A welding robot remembers its position with a small cell on a circuit board. The cell must be changed from outside, with all the robot's plugs left in. This lid closes the window and carries the board on its inner side.

- Window 104 × 46 mm, corners R3, with M3 threads on a 114 × 36 mm rectangle about its middle.
- A 2 mm rubber gasket lies between lid and panel.
- Board 100 × 44 mm with holes on 92 × 36 mm, on hexagon standoffs, 5.5 mm across flats, with M3 male threads 4 mm long.
- Neighbouring sockets leave room for 126 × 56 mm.
- Nothing may stand out where a standoff is fixed; dust and spatter outside.
- Yearly need: 800.

Board and lid come out as one unit, so the lid needs two hole patterns: one to the panel and one to the standoffs. Both are centred on the window.

It is a flat plate of 124 × 54 mm, laser-cut from S235. That leaves 1 mm to the room's edge all round and covers the window by 10 mm at the ends and 4 mm along the sides, which is the gasket's land. The panel screws pass through 3.4 mm holes.

The thickness is 4 mm because the standoffs' threads are 4 mm long. They fill the tapped holes and end flush outside, with no nuts. The standoffs' corners reach 21.2 mm from the middle, inside the window's 23 mm, so the lid goes in straight. Tumbling takes off the burrs before the powder coat.

The model, in FreeCAD:

```python
"""Battery lid. It carries the battery board, so that the cell is changed with the robot's plugs in."""

import FreeCAD as App
import Part
from FreeCAD import Vector


def corners(length, width):
    return [(length / 2, width / 2), (-length / 2, width / 2), (-length / 2, -width / 2), (length / 2, -width / 2)]


CLEAR = {3: 3.4, 4: 4.5, 5: 5.5, 6: 6.6, 8: 9, 10: 11, 16: 18}
BOARD_L = 100
BOARD_W = 44
BATTERY_LID = (124, 54, 4)
BATTERY_LID_T = 4
BATTERY_LID_SPOTS = corners(114, 36)
BOARD_HOLES = corners(BOARD_L - 8, BOARD_W - 8)


def drills(diameter, spots):
    """Cylinders that go right through the lid at the spots."""
    return [Part.makeCylinder(diameter / 2, BATTERY_LID_T + 2, Vector(x, y, -1)) for x, y in spots]


STANDOFF_TAPS = drills(3, BOARD_HOLES)


def battery_lid_blank():
    length, width, corner = BATTERY_LID
    plate = Part.makeBox(length, width, BATTERY_LID_T, Vector(-length / 2, -width / 2, 0))
    upright = [e for e in plate.Edges if e.BoundBox.ZLength > BATTERY_LID_T / 2]
    return plate.makeFillet(corner, upright).cut(drills(CLEAR[3], BATTERY_LID_SPOTS))


lid = battery_lid_blank().cut(STANDOFF_TAPS)

result = lid
Part.show(result)
```
